- Job: clamp a syringe's piston in a dispenser's carriage, and open 110° upwards to release it.
- Datum: its pivot, a 2 mm pin. The piston's axis is 8.5 mm behind it.
- Carriage: 10.2 mm wide at the pin. Below it are two springy jaws, 10.1 mm over their ramps, from 18 to 15.4 below the pin. They must be closed by 0.5 mm a side when empty; a piston allows only 0.1 mm. The carriage's rack is 4 mm wide near the pin and reaches 6.15 mm in front of it, from 5 mm above; the open lever must clear it.
- Piston: 6.5 mm across; it must be barred from leaving forwards.
- Click: pips 0.55 mm high on the carriage's sides, 1.9 behind the pin and 5 above.
- Housing: front slot 8.4 mm wide. With the carriage down, the front is open below the slot, for the fork to swing out; a land there, 2.3 mm from the pin and rising 20° forwards, stops the fork's front at 110°. Two ribs, from 6.6 mm either side of the middle outwards, have their faces 4.1 behind the pin when the carriage is raised; the lever must then be unable to open. With the carriage down, a 7.65 mm radius about the pin is free.
- Thumb load: 15 N.
- Ethanol wipes; 20,000 a year.

One movement should clamp, bar and lock, so the lever is a fork with a thumb handle. Its two prongs are 9 mm apart and 1.6 mm thick, with lead-ins, and slide over the jaws' ramps. With a piston in place, each prong must spring the remaining 0.4 mm. Held rigidly, it would strain 1.5 × 1.6 × 0.4/7.8² = 1.6%. The bridge between the prongs gives as well, which brings this to an estimated 1.1%, to be tested. That is why I choose PA6, and fillet the roots.

A small nose between the prongs stops 0.15 mm short of the piston and shuts it in.

The cheeks are 15.6 mm over both sides and reach 3.9 mm behind the pin, so the housing's ribs stop them after about 2°. Their 7.4 mm radius turns freely when the carriage is down. Holes in them take the pips.

The handle is 8 mm wide, for the slot, with five thumb grooves. The mould opens along the pin, with slides for fork and grooves.

The part in build123d (millimetres):

```python
"""Locking lever. About its pin."""

from math import radians, tan
from build123d import *

DRAFT = 0.5
LEAN = tan(radians(DRAFT))
PLAY = 0.15  # between the nose and the piston
PIN_EYE = 2.1
HEAD_D = 6.5
SPINE_HALF = 2
PIN_X = -8.5
ROOF = -6.5
RIB_Z = -14
FORK_HALF, FORK_GAP, FORK_FRONT, BRIDGE_X, HANDLE_W = 7.8, 5.3, -2.3, 0.7, 8
PRONG_GAP, PRONG_T, PRONG_END, PRONG_Z, PRONG_TOP = 4.5, 1.6, 11, -18.5, -9
NOSE_HALF, NOSE_Z, NOSE_TOP = 1.6, -16.6, -14.6
LOCK_X, LOCK_R = 3.9, 7.4  # back edge and rim of the lever's cheeks
PIP_X = 1.9
PIP_Z = 5
PIP_R = 1.3
THUMB_FACE = Pos(-14.4, 0, -23.3) * Rot(Y=-40)  # on the lever's handle


def up(z):
    return Plane.XY.offset(z)


def rearward(x):
    return Plane.YZ.offset(x)


def forward(x):
    return Plane((x, 0, 0), x_dir=(0, -1, 0), z_dir=(-1, 0, 0))


def span(x0, x1, y0, y1, mode=Mode.ADD):
    """A rectangle by its limits."""
    return Polygon((x0, y0), (x1, y0), (x1, y1), (x0, y1), align=None, mode=mode)


def fork_gap():
    """The room between the lever's prongs and between its cheeks, the notch that clears the rack, and the pockets that core its neck."""
    reach = 30
    with BuildPart() as gap:
        for half, z0, z1, floor in ((PRONG_GAP, -20, 0, BRIDGE_X), (FORK_GAP, ROOF - 1.5, 9, BRIDGE_X), (FORK_GAP, -5, 9, -6), (SPINE_HALF + 0.4, -7.8, 0, -6), (NOSE_HALF, -26, NOSE_Z, -9.6), (NOSE_HALF, NOSE_TOP, -12.6, -2.6)):
            with BuildSketch(forward(BRIDGE_X + reach)):
                span(-half - reach * LEAN, half + reach * LEAN, z0, z1)
            extrude(amount=BRIDGE_X + reach - floor, taper=DRAFT)
        # Lead-ins at the prongs' ends
        with BuildSketch(up(PRONG_Z - 1)):
            Polygon((PRONG_END - 2, -PRONG_GAP), (BRIDGE_X + reach, -FORK_HALF), (BRIDGE_X + reach, FORK_HALF), (PRONG_END - 2, PRONG_GAP), align=None)
        extrude(amount=PRONG_TOP - PRONG_Z)
    return gap.part


with BuildPart() as lever:
    with BuildSketch(Plane.XZ) as handle:
        Polygon((0, -10.2), (-10.8, -15.5), (-13.6, -23), (-22.1, -30), (-21.6, -35.3), (0, -15), align=None)
        for x, radius in ((-10.8, 6), (-13.6, 14), (-22.1, 2), (-21.6, 1)):
            fillet(handle.vertices().filter_by_position(Axis.X, x - 0.01, x + 0.01), radius)
    extrude(amount=HANDLE_W / 2, both=True, taper=1)
    fillet(lever.edges().filter_by(lambda e: abs(e.center().Y) > HANDLE_W / 2 - 0.1 and e.center().X < -1), 0.6)
    with Locations([(THUMB_FACE * Pos(-1.7 * i, 0)).position for i in range(5)]):
        Box(0.9, HANDLE_W - 3, 0.9, mode=Mode.SUBTRACT)
    # The fork: two cheeks on the pin, which work with the body's lock ribs, and two springy prongs that squeeze the holder's jaws
    with BuildSketch(Plane.XZ) as cheek:
        Polygon((FORK_FRONT, PRONG_TOP - 2), (BRIDGE_X + 1.3, PRONG_TOP - 2), (LOCK_X, -5), (LOCK_X, LOCK_R), (-5.4, LOCK_R), (-5.4, 1.3), (-4.1, 0.4), (-4.1, -4.2), (FORK_FRONT, -5.9), align=None)
        with BuildSketch(mode=Mode.INTERSECT):
            Circle(LOCK_R)
            span(-LOCK_R, LOCK_R, PRONG_Z, 0)
        fillet(cheek.vertices(), 0.6)
    extrude(amount=FORK_HALF, both=True, taper=DRAFT)
    with BuildSketch(Plane.XZ) as prong:
        Polygon((FORK_FRONT, PRONG_Z), (PRONG_END, PRONG_Z), (PRONG_END, RIB_Z), (BRIDGE_X, PRONG_TOP), (FORK_FRONT, PRONG_TOP), align=None)
        fillet(prong.vertices().sort_by(Axis.Y)[:3], 0.9)
    extrude(amount=PRONG_GAP + PRONG_T, both=True, taper=DRAFT)
    add(fork_gap(), mode=Mode.SUBTRACT)
    # A nose shuts the piston in, and fillets stiffen the prongs' roots
    with BuildSketch(rearward(BRIDGE_X)):
        span(-NOSE_HALF, NOSE_HALF, NOSE_Z, NOSE_TOP)
    extrude(amount=-PIN_X - BRIDGE_X - HEAD_D / 2 - PLAY, taper=1)
    with BuildSketch(up(PRONG_Z + 0.1)):
        Polygon((BRIDGE_X, PRONG_GAP - 0.7), (BRIDGE_X + 1, PRONG_GAP + 0.1), (BRIDGE_X, PRONG_GAP + 0.1), align=None)
        mirror(about=Plane.XZ)
    extrude(amount=PRONG_TOP - PRONG_Z - 0.7)
    # The pips lie in these holes when the lever is shut, and under the cheeks' beaks when it is open
    with Locations(Plane.XZ * Pos(PIP_X, PIP_Z)):
        Hole(PIP_R - 0.5)
    with Locations(Plane.XZ):
        Hole(PIN_EYE / 2 + 0.05)

result = lever.part
```
